Two formed skins meet edge to edge along a drone wing's leading edge. The seam alone is a 1 mm wide butt joint, so it needs backing from inside. This order covers the inner stretch of the right wing, 150 a year.

- Skins: polycarbonate, 1.0 mm thick, meeting on the chord plane.
- Stretch, measured across the aircraft from its centreline: the end rib's face is at 583.25 mm, and the lip of an air probe's socket begins at 1,241 mm.
- The edge sweeps back 8.6°, and the wing tapers outward.
- The end rib fills the nose. The other ribs, 3 mm thick, begin 10 mm behind the leading edge, measured straight aft.
- In the sun the skins warm by 40 K and grow. The backing must not fight them.
- It's fitted to the lower skin first; the upper skin then closes over it.

A U-shaped strip inside the nose turns the butt joint into a lap on both skins. I form it in polycarbonate, like the skins, so all three grow together in the sun.

It's vacuum-formed in a hollow tool. The outside lies against the tool and comes out true, and the outside is the face that gets glued. The shape follows the wing's nose, 0.15 mm inside the skins for the glue line, and tapers with it.

- The wall is 0.6 mm. The strip only bridges the seam, and a thin wall bends to the skins as they close.
- The open side ends 9 mm behind the leading edge, measured square to it. That's 0.7 mm ahead of the ribs' nearest corners, so the strip runs past them in one length.
- It spans 586 to 1,237 mm at the leading edge, about 658 mm along the sweep. The ends are cut square to the swept edge, which brings the rear corners of the inner end 9 × sin 8.6° = 1.35 mm nearer the end rib. That leaves 1.4 mm to the end rib and 4 mm to the probe socket's lip.

CAD program (CadQuery, mm):

```python
"""Right inner nose strip.
The origin lies on the leading edge, 580 mm from the aircraft's centreline. x falls outward along the edge,
y runs aft, square to the edge, and z up from the chord plane."""

import math
import cadquery as cq

BOND = 0.15  # glue line between a skin and what it lies on
WING_FOIL = {1: (0.243, 0.75, 0.22, -0.41), -1: (0.033, 0.25, 0.13, -0.02)}
EDGE = 1.2  # half of the blunt trailing edge
WING_WALL = 1
PANEL_JOINT = 580
TIP_JOINT = 1780
OUTER = [(PANEL_JOINT, -111, 258), (TIP_JOINT, 71, 296)]
NOSE_STRIP, NOSE_STRIP_WALL = 9, 0.6  # laps the seam of the leading edge from inside
WING_PROBE_X = 1255


def straight(rows, u):
    """The row at u, on a straight line through the two given rows."""
    first, last = rows
    return [a + (b - a) * (u - first[0]) / (last[0] - first[0]) for a, b in zip(first[1:], last[1:])]


def foil_side(shape, row, side, inset, upto, count=22):
    """One side of an aerofoil as (y, z), from its nose to y = upto."""
    lead, trail = row
    slope, knee, nose, full = shape[side]

    def at(t):
        fade = max(1 - t * t / knee, 0) ** 3
        high = slope * (1 - t * t) + fade * (nose * t - slope + full * t * t / knee)
        return lead + (trail - lead) * t * t, (trail - lead) * high + EDGE * (1 - fade)

    points = [(lead + inset, 0)]
    end = math.sqrt((upto - lead) / (trail - lead))
    for k in range(1, count):
        t = end * k / (count - 1)
        (y, z), (y0, z0), (y1, z1) = at(t), at(t - 1e-4), at(t + 1e-4)
        run = math.hypot(y1 - y0, z1 - z0)
        points.append((y + inset * (z1 - z0) / run, side * (z - inset * (y1 - y0) / run)))
    return points


def foil_wire(x, inset, short):
    """A whole aerofoil, from the rear of its upper side round the nose."""
    row = straight(OUTER, x)
    upper, lower = [foil_side(WING_FOIL, row, side, inset, row[1] - short) for side in (1, -1)]
    points = upper[::-1] + lower[1:]
    return (
        cq.Workplane("YZ", origin=(x, 0, 0))
        .spline(points, parameters=[float(k) for k in range(len(points))])
        .close()
        .val()
    )


SWEEP = math.atan2(OUTER[1][1] - OUTER[0][1], TIP_JOINT - PANEL_JOINT)


def nose_body(inset=0.0):
    """The room inside the outer wing's skin, in axes along the leading edge."""
    wires = [foil_wire(x, WING_WALL + BOND + inset, 150) for x in (PANEL_JOINT - 30, TIP_JOINT)]
    return (
        cq.Workplane(obj=cq.Solid.makeLoft(wires, True))
        .translate((-OUTER[0][0], -OUTER[0][1], 0))
        .rotate((0, 0, 0), (0, 0, 1), -math.degrees(SWEEP))
    )


# the ends of the strip, measured along the leading edge
x0, x1 = [(x - PANEL_JOINT) / math.cos(SWEEP) for x in (586, WING_PROBE_X - 18)]

block = (
    cq.Workplane("XY")
    .box(x1 - x0, NOSE_STRIP + 5, 80, centered=False)
    .translate((x0, -5, -40))
)

result = (
    nose_body()
    .intersect(block)
    .cut(nose_body(NOSE_STRIP_WALL))
    .mirror("YZ")
)
```
